In each pole of a vacuum contactor a forked lever pushes on a spring, which presses the contacts together. Yours is the piece between lever and spring.

It slides on a steel hexagon, 10.5 mm across flats, which has flats at top and bottom and corners toward the sides. At rest the spring holds it back against a 14.5 mm collar; that contact face is the datum. The spring is 21 mm outside and 16.8 mm inside, and spans 2.5 to 19 mm ahead; it gives 135 N at rest. After 3 mm of travel, at 170 N, your piece must stop against the spring's seat, 19 mm ahead.

The fork's prongs bear 2.5 mm behind the datum, centred 14.5 mm each side of the axis and within 31.5 mm overall. Housing grooves take 38 × 6.5 mm, play excluded. Other parts begin 14.3 mm ahead at the sides, and hang down to 11.5 mm above the axis.

Plastic must be V0; we need 15,000 a year.

A 170 N push, a keyed bore and guide lugs suit one moulding. Glass-filled PBT in a V0 grade is stiff enough for it.

The spring bears on a web 2.5 mm thick. Inside the spring stands a hub, 15.5 mm across and 16 mm long, so it meets the seat after exactly 3 mm and keeps the spring from going solid. Its hexagon bore has 0.25 mm of play at the back and widens forward by draft. On the collar it bears on about 65 mm², or 2 MPa at rest.

Pads 2.5 mm high take the prongs, and horns 32 mm apart keep the prongs on them.

The side lugs reach 11 mm ahead, which leaves 0.3 mm at full travel. Their noses taper from 6.5 to 4.5 mm to find the grooves. The rim is cut flat 11 mm above the axis to pass below the parts there.

CAD program (build123d, mm):

```python
"""Slider. Its back lies on z = 0, the spring sits toward -z."""

from math import radians, tan
from build123d import *

WIPE_STOP = 3
DRAFT = 0.5
WALL, WEB, ROOT_R = 2, 2.5, 0.5
CHEEK_SPAN, CHEEK_H = 29.5, 16.5
LUG_SPAN, LUG_H = 38, 6.5  # the lugs run in the grooves of the housing
SHANK_AF = 10.5
SHANK_L = 19
SLIDER_D, SLIDER_RIM, SLIDER_CHEEK, SLIDER_LUG = 29.5, 6, 10, 11  # lengths ahead of its back
SLIDER_TOP = 11  # flat of the rim above the axis, below the parts that hang down there
SLIDER_CORE_D, SLIDER_HUB_D, SLIDER_HUB_L, SLIDER_PLAY = 24, 15.5, SHANK_L - WIPE_STOP, 0.25
PAD_H, HORN_H, HORN_W = 2.5, 4.5, 3  # the lever bears on the pads, between the horns
NOSE_L, NOSE_H, NOSE_R = 3.5, 4.5, 12  # lead-in of the slider's lugs


def hexagon(across_flats):
    with BuildSketch() as shape:
        RegularPolygon(across_flats / 2, 6, major_radius=False)
    return shape.sketch


def pair(inner, outer, height):
    """Two rectangles, one on each side of the axis, between an inner and an outer span."""
    with BuildSketch() as both:
        with GridLocations((inner + outer) / 2, 0, 2, 1):
            Rectangle((outer - inner) / 2, height)
    return both.sketch


def round_roots(piece, z, hub_d):
    """Rounds the foot of a hub where it stands on the web at z."""
    feet = piece.edges().filter_by_position(Axis.Z, z - 0.01, z + 0.01).filter_by(GeomType.CIRCLE)
    fillet(feet.filter_by(lambda edge: edge.radius < hub_d / 2), ROOT_R)


inner, lean = CHEEK_SPAN - 2 * WALL, tan(radians(DRAFT))
horn = LUG_SPAN / 2 - HORN_W
side = [(NOSE_H / 2, -SLIDER_LUG), *((LUG_H / 2 - lean * abs(z), z) for z in (NOSE_L - SLIDER_LUG, 0, HORN_H))]
plan = [*((LUG_SPAN / 2 - lean * abs(z), z) for z in (-SLIDER_LUG, 0, HORN_H)), *((horn + lean * z, z) for z in (HORN_H, PAD_H)),
        *((inner / 2 + lean * abs(z), z) for z in (PAD_H, 0, -SLIDER_LUG))]
with BuildPart() as slider:
    with BuildSketch(Plane.XZ):  # lugs, from above and from the side
        Polygon(*plan, align=None)
        mirror(about=Plane.YZ)
    extrude(amount=LUG_H, both=True)
    with BuildSketch(Plane.YZ) as profile:
        Polygon(*side, *((-y, z) for y, z in side[::-1]), align=None)
        fillet(profile.vertices().group_by(Axis.Y)[1], NOSE_R)
    extrude(amount=LUG_SPAN, both=True, mode=Mode.INTERSECT)
    extrude(pair(inner, CHEEK_SPAN, CHEEK_H), -SLIDER_CHEEK, taper=DRAFT)
    for cheek, pad in zip(pair(inner, CHEEK_SPAN, CHEEK_H).faces(), pair(inner + 2 * lean * PAD_H, CHEEK_SPAN - 2 * lean * PAD_H, NOSE_H).faces()):
        loft([cheek, Pos(0, 0, PAD_H) * pad], ruled=True)  # ramps behind the cheeks
    with BuildSketch():
        Circle(SLIDER_D / 2)
        Rectangle(inner + WALL, CHEEK_H)
        split(bisect_by=Plane.XZ.offset(-SLIDER_TOP))
    extrude(amount=-SLIDER_RIM, taper=DRAFT)
    with BuildSketch(Plane.XY.offset(-WEB)):  # spring pocket and hollow lugs
        Circle(SLIDER_CORE_D / 2)
        Rectangle(LUG_SPAN - 2 * WALL, LUG_H - 2 * WALL)
    extrude(amount=-SLIDER_LUG, taper=-DRAFT, mode=Mode.SUBTRACT)
    with BuildSketch():
        Circle(SLIDER_HUB_D / 2)
    extrude(amount=-SLIDER_HUB_L, taper=DRAFT)
    round_roots(slider, -WEB, SLIDER_HUB_D)
    extrude(hexagon(SHANK_AF + SLIDER_PLAY), -SLIDER_HUB_L, taper=-DRAFT, mode=Mode.SUBTRACT)

result = slider.part
```
